Datum: the front face of a 10 mm thick 316 ring that carries the pin. The pin couples a yacht's steering wheel to its shaft, and also keys the wheel's hub to that ring.

- In the ring: a through seat, Ø7 H7.
- In front: the hub, flat on the ring, with a hole Ø4 H7, 8 deep. Screws clamp this joint too.
- Behind: a 316 flange, 8 thick, flat on the ring when engaged. Its holes are Ø5.2 H8 with 90° lead-ins of Ø7.6, 7.5 mm apart.
- To uncouple, ring and pin move 7.5 mm forward. The pin must then be clear of the flange.
- On engaging, it must find the nearest hole by itself.
- Load across the pin: 1.4 kN if five share, 3.5 kN if only two do. Pull along it: 0.3 kN.
- Play in both holes together: 0.35 mm at most.
- Greased, salt water. 1,500 a year.

Bending at the flange settles this pin. The nose is Ø5.03 and bears on 3 mm of parallel hole. If it started at the ring's face, the lever to the middle of that contact would be 2.7 mm, and 3,472 N would bend it to 750 MPa. So a Ø7.04 shank fills the seat and tapers at 45° inside the lead-in. The nose then starts 1 mm deeper, the lever drops to 1.69 mm and the stress to 470 MPa. Cold-drawn 316, which yields at 500, carries that. A 0.4 mm blend eases the root.

The nose reaches 6.5 mm into the flange, so a 7.5 mm stroke clears it by 1 mm. Its 90° point matches the lead-ins and turns the wheel into the nearest hole; the tip is rounded to 0.5.

The Ø3.92 x 7 tail enters the hub and sees 115 MPa in shear with five sharing. The shoulder beside it is where the punch presses the pin home. Play in both holes adds up to 0.30 mm at the limits.

It is turned from bar, with all three diameters held to h7.

The part in FreeCAD (millimetres):

```python
"""Clutch pin."""

from math import cos, radians, sin, sqrt

import FreeCAD as App
import Part
from FreeCAD import Vector

EDGE = 0.5
CLUTCH_HOLE_D = 5.2
DRIVE_HOLE_D = 4
RING_T = 10
PIN_SEAT_D, PIN_L, PIN_TAIL_L, PIN_TIP_R = 7, 16.5, 7, 0.5
PIN_D, PIN_TAIL_D = CLUTCH_HOLE_D - 0.17, DRIVE_HOLE_D - 0.08
PIN_SHANK_D, PIN_ROOT_R = PIN_SEAT_D + 0.04, 0.4  # the shank tapers to the nose at 45 degrees, inside the hole's lead-in
PIN_ROOT_Z = -RING_T - (PIN_SHANK_D - PIN_D) / 2

r, apex = PIN_D / 2, -PIN_L - PIN_TIP_R * (sqrt(2) - 1)
tip_x = PIN_TIP_R / sqrt(2)  # where the round tip meets the nose cone

outline = Part.makePolygon([
    Vector(0, 0, -PIN_L),
    Vector(0, 0, PIN_TAIL_L),
    Vector(PIN_TAIL_D / 2 - EDGE, 0, PIN_TAIL_L),
    Vector(PIN_TAIL_D / 2, 0, PIN_TAIL_L - EDGE),
    Vector(PIN_TAIL_D / 2, 0, 0),
    Vector(PIN_SHANK_D / 2, 0, 0),
    Vector(PIN_SHANK_D / 2, 0, -RING_T),
    Vector(r, 0, PIN_ROOT_Z),
    Vector(r, 0, apex + r),
    Vector(tip_x, 0, apex + tip_x),
])
a = radians(22.5)
tip = Part.Arc(
    Vector(tip_x, 0, apex + tip_x),
    Vector(PIN_TIP_R * sin(a), 0, -PIN_L + PIN_TIP_R * (1 - cos(a))),
    Vector(0, 0, -PIN_L),
)
profile = Part.Face(Part.Wire(outline.Edges + [tip.toShape()]))
pin = profile.revolve(Vector(0, 0, 0), Vector(0, 0, 1), 360)

root = [e for e in pin.Edges if all(abs(v.Z - PIN_ROOT_Z) < 1e-6 for v in e.Vertexes)]
pin = pin.makeFillet(PIN_ROOT_R, root)

result = pin
Part.show(result)
```
